We need the left half of the mower's front body, between a welded centre panel and the side wall. Datum: x forward from the hood's rear edge, y out from the machine's centreline, z up from that edge. All points are on the inside.

At y 80 its line runs (x, z): (0, 0), (381, −61), (466, −167), (433, −224), (433, −254). The centre panel meets it there along the nose, up to (381, −61), then climbs above it to a ridge at (4, 31); a triangular cheek, welded onto the top and reaching out to y 98 at the rear, closes the gap. At y 280 the line is (0, 0), (330, −53), (410, −153), (368, −224), (368, −254). From there to the wall's outer face a separate band, welded on, closes the nose and the first 10 mm of the top, back to x 320. The wall's top flange carries M6 nuts at y 292, x 20 and x 308; the wall ends at y 310. A headlight, 102 × 30 mm at its face, looks out of the upper nose facet at y 180, 49 mm below the facet's top edge. A panel welded beneath fills a recess in the top, about 310 × 75 mm.

It meets branches, rain and hands. 500 a year.

All the given lines are straight, and those at y 80 and y 280 are parallel in pairs, so the surface can be flat facets and no press tool is needed at 500 a year. It is 1.5 mm DC01, laser-cut and folded on the brake: the top and three nose facets from one blank, with three bends of 1.5 mm inside radius. The nose sweeps back towards the side, so the bends aren't parallel and each needs its own stop setting.

The top runs on past y 280 to the wall's outer face at y 310, as a flap that lies on the wall's flange. It has two slots, 7 mm wide and 11 mm long, because a welded body never lands exactly on its nuts.

The lamp's opening is 102 × 30 mm with 5 mm corners. The recess is a four-sided opening in the top, with the panel welded under its edge. Edges that a hand can reach are broken by 0.3 mm before painting.

CAD program (FreeCAD, mm):

```python
"""Left hood, where it lies on the mower: x runs to the rear, y to the right and z up from the ground. The brief's datum is at (-54, 0, 555)."""

import math
import FreeCAD as App
import Part
from FreeCAD import Vector

WALL_Y = 310
TOP_Z = 555
EDGE_BREAK, EDGE_RUN = 0.3, 14  # on the cut edges of sheet too large to tumble; the shortest edge that shows it
HOOD_REAR, HOOD_SLOPE = -54, 0.161


def hood_z(x):
    return TOP_Z + (x - HOOD_REAR) * HOOD_SLOPE


NOSE = [(-384, hood_z(-384)), (-464, 402), (-422, 331), (-422, 301)]  # inside of the nose at the walls
SKIN_T, SKIN_R = 1.5, 1.5
SPINE_Y = 80
WING_Y = 280
PROW_X = -435
PROW_TIP_X = -520
EDGE_LAP = 10
HOOD_BOLT_X = (-362, -74)
HOOD_BOLT_Y = 292
INSET = [(-397, 101), (-378, 176), (-87, 180), (-87, 107)]
LAMP_Y = 180
LAMP_DOWN = 49
LAMP_OPENING = (102, 30)


def outline(points, r=0):
    """A face through corners (x, y), rounded to radius r."""
    corners = [Vector(x, y, 0) for x, y in points]
    turns = []
    for k, at in enumerate(corners):
        u = (at - corners[k - 1]).normalize()
        v = (corners[(k + 1) % len(corners)] - at).normalize()
        half = u.getAngle(v) / 2
        back = r * math.tan(half)
        middle = at + (v - u).normalize() * (r / math.cos(half) - r)
        turns.append((at - u * back, middle, at + v * back))
    edges = []
    for (a, middle, b), (following, _, _) in zip(turns, turns[1:] + turns[:1]):
        if r:
            edges.append(Part.Arc(a, middle, b).toShape())
        edges.append(Part.makeLine(b, following))
    return Part.Face(Part.Wire(edges))


def slot(a, b, w):
    """A slot of width w along x, between the centres a and b of its ends."""
    a, b = Vector(a[0], a[1], 0), Vector(b[0], b[1], 0)
    up, out = Vector(0, w / 2, 0), Vector(w / 2, 0, 0)
    return Part.Face(Part.Wire([
        Part.makeLine(a - up, b - up),
        Part.Arc(b - up, b + out, b + up).toShape(),
        Part.makeLine(b + up, a + up),
        Part.Arc(a + up, a - out, a - up).toShape(),
    ]))


def polygon(points):
    return Part.Face(Part.makePolygon(points + points[:1]))


def folded(flats, t, r):
    """Flats and bends of a sheet whose bends aren't parallel. Each flat is its inner face, anticlockwise from outside;
    its first side is the next one's third."""
    flats = [[Vector(*p) for p in flat] for flat in flats]
    normals = [(f[1] - f[0]).cross(f[2] - f[1]).normalize() for f in flats]
    trimmed, solids = [list(f) for f in flats], []
    for k, (one, n, m) in enumerate(zip(flats, normals, normals[1:])):
        along, angle = (one[1] - one[0]).normalize(), n.getAngle(m)
        out = along.cross(n)
        convex = out.dot(m) > 0
        back = (r if convex else r + t) * math.tan(angle / 2)
        ends = [(k, 0, -1, out), (k, 1, 2, out), (k + 1, 3, 0, m.cross(along)), (k + 1, 2, 1, m.cross(along))]
        for flat, corner, neighbour, across in ends:
            at = flats[flat][corner]
            edge = (flats[flat][neighbour] - at).normalize()
            moved = trimmed[flat][corner] = at + edge * min(back / abs(edge.dot(across)), 3 * back)
            trimmed[flat][corner] = moved - across * (across.dot(moved - at) + back)
        span = [(trimmed[flat][corner] - one[0]).dot(along) for flat, corner, _, _ in ends]
        start, end = max(span[0], span[2]), min(span[1], span[3])
        foot = one[0] - out * back + along * start
        far = foot + along * (end - start)
        centre, axis = (foot - n * r, along) if convex else (foot + n * (r + t), along * -1)
        edge_face = polygon([foot, far, far + n * t, foot + n * t])
        solids.append(edge_face.revolve(centre, axis, math.degrees(angle)))
    return solids + [polygon(flat).extrude(n * t) for flat, n in zip(trimmed, normals)]


def cut_edges(sheet):
    """The long, square outside edges of a sheet piece, each with its faces' normals; holes for screws are left out."""
    faces = [(face, face.Edges) for face in sheet.Faces]
    found = []
    for line in sheet.Edges:
        if line.Length <= EDGE_RUN:
            continue
        middle = line.valueAt((line.FirstParameter + line.LastParameter) / 2)
        beside = [face.normalAt(*face.Surface.parameter(middle))
                  for face, edges in faces if any(line.isSame(e) for e in edges)]
        if len(beside) != 2:
            continue
        n, m = beside
        if abs(n.dot(m)) < 0.1 and not sheet.isInside(middle + (n - m) * EDGE_BREAK, 1e-6, True):
            found.append((line, n, m))
    return found


def deburred(sheet, edge, stopped):
    """As it leaves the brush. On a stopped edge the break runs out short of the bends."""
    sheet = sheet.makeChamfer(edge, [line for line, _, _ in cut_edges(sheet) if not stopped(line)]).Solids[0]
    breaks = []
    for line, n, m in cut_edges(sheet):
        if stopped(line):
            start, end = line.Vertexes[0].Point, line.Vertexes[-1].Point
            run = end - start
            at = start + run * 0.01
            corner = polygon([at + n * edge, at + m * edge, at - n * edge, at - m * edge])
            breaks.append(corner.extrude(run * 0.98))
    return sheet.cut(breaks)


def plane(origin, x_dir, z_dir):
    return App.Placement(origin, App.Rotation(x_dir, z_dir.cross(x_dir), z_dir, "ZXY"))


HOOD = plane(Vector(HOOD_REAR, 0, TOP_Z), Vector(1, 0, HOOD_SLOPE), Vector(-HOOD_SLOPE, 0, 1))  # the hood's underside


def on_hood(x, y):
    return (x - HOOD_REAR) * math.hypot(1, HOOD_SLOPE), y


def prow():
    """The inside of the nose at its middle: each facet is parallel to its neighbour at the wall."""
    top = (PROW_X, hood_z(PROW_X))
    tip = (PROW_TIP_X, top[1] + (PROW_TIP_X - PROW_X) * (NOSE[1][1] - NOSE[0][1]) / (NOSE[1][0] - NOSE[0][0]))
    chin = PROW_TIP_X + (NOSE[2][1] - tip[1]) * (NOSE[2][0] - NOSE[1][0]) / (NOSE[2][1] - NOSE[1][1])
    return [top, tip, (chin, NOSE[2][1]), (chin, NOSE[3][1])]


PROW = prow()


def lamp_plane():
    """On the inside of the nose, z outward, x along the facet's top edge."""
    a = Vector(PROW[0][0], SPINE_Y, PROW[0][1])
    b = Vector(NOSE[0][0], WING_Y, NOSE[0][1])
    c = Vector(PROW[1][0], SPINE_Y, PROW[1][1])
    along = (b - a).normalize()
    normal = along.cross(c - a).normalize()
    down = normal.cross(along)
    middle = a + down * LAMP_DOWN
    return plane(middle + along * ((LAMP_Y - middle.y) / along.y), along, normal)


def skin(face, placement):
    """A face drawn in xy, as thick as the skin and laid on its inside."""
    solid = face.extrude(Vector(0, 0, SKIN_T))
    solid.Placement = placement
    return solid


def make_right_hood():
    """The right-hand part, mirrored at the end: the top and the three facets of the nose that run back from the centre panel."""
    inner, outer = [(x, SPINE_Y, z) for x, z in PROW], [(x, WING_Y, z) for x, z in NOSE]
    top = [outer[0], inner[0], (HOOD_REAR, SPINE_Y, TOP_Z), (HOOD_REAR, WING_Y, TOP_Z)]
    facets = [[outer[k + 1], inner[k + 1], inner[k], outer[k]] for k in range(3)]
    lap = [(HOOD_REAR, WING_Y), (HOOD_REAR, WALL_Y), (NOSE[0][0] + EDGE_LAP, WALL_Y), (NOSE[0][0] + EDGE_LAP, WING_Y)]

    solids = folded([top, *facets], SKIN_T, SKIN_R)
    hood = solids[0].multiFuse(solids[1:]).removeSplitter()
    hood = hood.fuse(skin(outline([on_hood(*p) for p in lap]), HOOD)).removeSplitter()

    slots = [slot(on_hood(x - 2, HOOD_BOLT_Y), on_hood(x + 2, HOOD_BOLT_Y), 7) for x in HOOD_BOLT_X]
    openings = [skin(f, HOOD) for f in [outline([on_hood(*p) for p in INSET], 1.5), *slots]]
    w, h = LAMP_OPENING
    lamp = outline([(-w / 2, -h / 2), (w / 2, -h / 2), (w / 2, h / 2), (-w / 2, h / 2)], 5)
    openings.append(skin(lamp, lamp_plane()))
    hood = hood.cut(openings).Solids[0]

    return deburred(hood, EDGE_BREAK, stopped=lambda line: any(abs(line.CenterOfMass.y - y) < SKIN_T for y in (SPINE_Y, WING_Y)))


result = make_right_hood().mirror(Vector(0, 0, 0), Vector(0, 1, 0))
Part.show(result)
```
